Front half of the shell round a robot figure's waist. The back half comes off for service; this one stays.

- Datum: centre of the spine, at the pelvis's flat top.
- Pelvis top: 202 x 132 mm, with an opening that reaches 94.5 mm to each side and 52 mm to the front. This half is glued to it.
- Spine: 40 mm square steel tube, powder-coated. A 5 mm cable climbs its front face.
- Back half: meets this one in the plane through the spine's centre. It brings M4 screws at 44 mm each side, 45 mm up. Round the right one is a round socket, 9.3 mm wide and 2 deep; round the left one a slot, 1.2 mm longer.
- Chest shell: its lower edge rises from 75 mm up in the middle to 126 at the sides. No gap may show under it.
- No load but handling.
- 120 a year.

What matters here is a clean seam, a firm hold on the spine and threads for a back half that comes off often. Sintered PA12 gives the curved 2 mm shell, its bosses and its rib in one piece, without tooling. It is painted black.

The shell is 194 mm wide at the foot, so its wall stands on the pelvis outside the opening. It narrows to 142 mm and rises 135 mm, which is 9 mm above the chest's highest edge: no gap shows.

Two 13 mm bosses end at the seam and hold M4 heat-set inserts, as screws cut straight into nylon would wear out. Each boss ends in a 9 mm pilot, 1.7 mm high. The right one sets the back half's place; the left one, in its slot, only stops it from turning.

At screw height a 3 mm rib reaches in to the spine. Its notch has 0.3 mm at each side, which centres the waist, and a further notch, 10 mm wide and reaching 10 mm from the tube, lets the cable pass.

Front to back, the spine's notch is 20.3 mm deep, and the back half's designer is asked for the same. Two notches of 20 mm would just take the bare tube; paint alone adds about 0.15 mm to the tube, and the seam would stand open by that and by all that the tube is over size. The 0.6 mm gained takes the paint and a tube up to 0.45 mm over size. Pilots as high as their sockets are deep could hold the seam open too, so these end 0.3 mm short of the sockets' floors.

The part in build123d (millimetres):

```python
"""Waist front. z counts from the floor, and the pelvis's top lies at 935; the front is toward -y, and the robot's left is +x."""

import functools
import math
from bisect import bisect
from itertools import accumulate
from build123d import *

INSERT_L = {3: 6, 4: 8}  # heat-set inserts, in holes of d + 1
SPINE_W = 40
LEAD_NOTCH = 10
PRINT_WALL = 2
BOSS_D = 12
GAP = 0.3
WAIST = [(935, -97, 97, -62, 62, 2.5), (955, -86, 86, -58, 58, 2.5), (985, -72, 72, -53, 53, 2.4), (1012, -71, 71, -52, 52, 2.4), (1040, -75, 75, -55, 55, 2.4), (1070, -68, 68, -52, 52, 2.4)]
WAIST_SCREWS = [(s * 44, 980) for s in (1, -1)]
WAIST_PILOT = (9, 1.7)  # diameter, height: 0.3 less than the back half's sockets are deep


def ring_of(s, u0, u1, v0, v1, n):
    """Evenly spaced points on a rounded outline across the axis at s."""
    def spot(t):
        c, d = math.cos(t), math.sin(t)
        r = (abs(c) ** n + abs(d) ** n) ** (-1 / n)
        return Vector((u0 + u1 + (u1 - u0) * r * c) / 2, (v0 + v1 + (v1 - v0) * r * d) / 2, s)
    return [spot(k * math.pi / 10) for k in range(3, 23)]


def section(points):
    return Wire([Edge.make_spline(points, periodic=True, parameters=list(range(len(points) + 1)))])


def even(rows, low, high, count):
    """Rows at even steps from low to high, on curves that pass through the given ones and never overshoot them."""
    steps = [math.hypot(b[0] - a[0], max(abs(v - u) for u, v in zip(a[1:5], b[1:5]))) for a, b in zip(rows, rows[1:])]
    rates = [[(v - u) / h for u, v in zip(a, b)] for a, b, h in zip(rows, rows[1:], steps)]
    slopes = [rates[0], *([2 * p * q / (p + q) if p * q > 0 else 0 for p, q in zip(a, b)] for a, b in zip(rates, rates[1:])), rates[-1]]
    run = [0, *accumulate(steps)]

    def row(s):
        k = min(bisect(run, s) - 1, len(steps) - 1)
        h, t = steps[k], (s - run[k]) / steps[k]
        return [(1 + 2 * t) * (1 - t) ** 2 * a + t * (1 - t) ** 2 * h * p + t * t * (3 - 2 * t) * b + t * t * (t - 1) * h * q for a, b, p, q in zip(rows[k], rows[k + 1], slopes[k], slopes[k + 1])]

    spots = [run[-1] * k / 400 for k in range(401)]
    first, last = (min(spots, key=lambda s: abs(row(s)[0] - level)) for level in (low, high))
    fine = [row(first + (last - first) * k / (count - 1)) for k in range(count)]
    return [[low, *fine[0][1:]], *fine[1:-1], [high, *fine[-1][1:]]]


def at_level(line, s):
    k = min(max(bisect([p.Z for p in line], s) - 1, 0), len(line) - 2)
    return line[k] + (line[k + 1] - line[k]) * ((s - line[k].Z) / (line[k + 1].Z - line[k].Z))


@functools.cache
def lofted(rows, inset, start, end):
    rings = [ring_of(*row) for row in even(rows, rows[0][0] + start, rows[-1][0] - end, 60 if len(rows) > 3 else 5)]
    if inset:  # each point moves along the skin's normal, so that the wall is even
        fine = [ring_of(*row) for row in even(rows, rows[0][0], rows[-1][0], 120)]
        near = list(zip(fine[:1] + fine, fine, fine[1:] + fine[-1:]))
        lines = [[here[j] + (above[j] - below[j]).cross(here[(j + 1) % 20] - here[j - 1]).normalized() * inset for below, here, above in near] for j in range(20)]
        rings = [[at_level(line, ring[0].Z) for line in lines] for ring in rings]
    return Solid.make_loft([section(ring) for ring in rings])


def body(rows, inset=0, start=0, end=0, at=Plane.XY):
    """A smooth solid through the rows, so far inside them; start and end move its end faces inward."""
    return at * lofted(tuple(rows), inset, start, end)


def block(x0, x1, y0, y1, z0, z1):
    return Solid.make_box(x1 - x0, y1 - y0, z1 - z0, Plane((x0, y0, z0)))


def rod(start, way, d, length):
    return Solid.make_cylinder(d / 2, length, Plane(start, z_dir=way))


FRONT = (0, -1, 0)
BACK = (0, 1, 0)


def insert_hole(at, way, size=4):
    return rod(at, way, size + 1, INSERT_L[size] + 4)


def half(side, seam=0):
    """All that lies before (-1) or behind (1) a seam of that width."""
    return block(-200, 200, *sorted((side * seam / 2, side * 200)), 700, 1600)


def waist_half(side):
    """A half of the waist, with two bosses that end at the seam and a rib whose notches take the spine and a lead."""
    z = WAIST_SCREWS[0][1]
    rib = block(-120, 120, -80, 80, z - 1.5, z + 1.5) - block(-SPINE_W / 2 - GAP, SPINE_W / 2 + GAP, -SPINE_W / 2 - GAP, SPINE_W / 2 + GAP, z - 3, z + 3)
    rib -= block(-LEAD_NOTCH / 2, LEAD_NOTCH / 2, -SPINE_W / 2 - LEAD_NOTCH, SPINE_W / 2 + LEAD_NOTCH, z - 3, z + 3)
    return (body(WAIST) & half(side)) - body(WAIST, PRINT_WALL, start=-1, end=-1).cut(rib, *(rod((x, 0, z), (0, side, 0), BOSS_D + 1, 80) for x, z in WAIST_SCREWS))


with BuildPart() as waist:
    add(waist_half(-1))
    add([rod((x, 0, z), BACK, WAIST_PILOT[0], WAIST_PILOT[1]) for x, z in WAIST_SCREWS])
    add([insert_hole((x, WAIST_PILOT[1], z), FRONT) for x, z in WAIST_SCREWS], mode=Mode.SUBTRACT)

result = waist.part
```
